Between a motor's rotor and its front thrust washers there is a gap to fill on the shaft. Datum: front face of the rotor's plastic hub, 4.2 across with a 2.3 bore and three radial slots 1.1 wide. The rear washer's face must lie 1.75 ahead of it.

The shaft is 2.0 across, with a knurl of 2.1 over its crests that begins 1.55 ahead of the datum and runs rearward. The part comes on from the front, must turn with the shaft, and stays put by itself. The washers are polyester, 4 across with a 2.1 bore, and may slip against it at 16,500 rpm. Pulling a gear off the shaft sends up to 30 N through it. Make it for 2,000,000 motors a year.

The washers may rub on it at full speed, so it is moulded in acetal, which slides well and holds its length. That length, 1.75, is what counts: both end faces are plain and square.

The bore is 2.0. It slips up the smooth shaft and is then 0.1 tight on the knurl, where only the crests bite. It is pressed home until it stops on the hub, so a pull passes into the rotor's hub and doesn't depend on the grip.

It is 3.8 across, just inside the 4.0 washers, so they bear on its whole face. A 0.2 chamfer at each end of the bore starts it on the knurl and lets it go on either way round. Against the slotted hub about 4.5 mm² of its face bears, and 30 N presses that with 6.7 MPa.

The part in CadQuery (millimetres):

```python
"""Front spacer."""

import cadquery as cq

CAN_T = 0.5
NOSE_H = 1.7
DENT_Z = 3.5
BUSH_FLANGE_T = 0.6
WASHER_T = 0.25
END_PLAY = 0.3
FRONT_WASHERS = 2  # they set the end play: a long rotor takes one fewer, a short rotor one more
BUSH_L = NOSE_H + CAN_T + BUSH_FLANGE_T
BUSH_Z = -NOSE_H
MAGNET_L = 12
LAMINATIONS = 18
LAMINATION_T = 0.5
HUB_H = 1.5
STACK_L = LAMINATIONS * LAMINATION_T
STACK_Z = DENT_Z + (MAGNET_L - STACK_L) / 2
PRESS_BORE = 2
SPACER_D = 3.8
LEAD_IN = 0.2
SPACER_Z = BUSH_Z + BUSH_L + END_PLAY / 2 + FRONT_WASHERS * WASHER_T
SPACER_L = STACK_Z - HUB_H - SPACER_Z  # it stops on the insulator's hub, so the stack takes a pull on the shaft

spacer = (
    cq.Workplane("XY")
    .circle(SPACER_D / 2)
    .circle(PRESS_BORE / 2)
    .extrude(SPACER_L)
    .faces("|Z")
    .edges(cq.selectors.RadiusNthSelector(0))
    .chamfer(LEAD_IN)
)

result = spacer
```
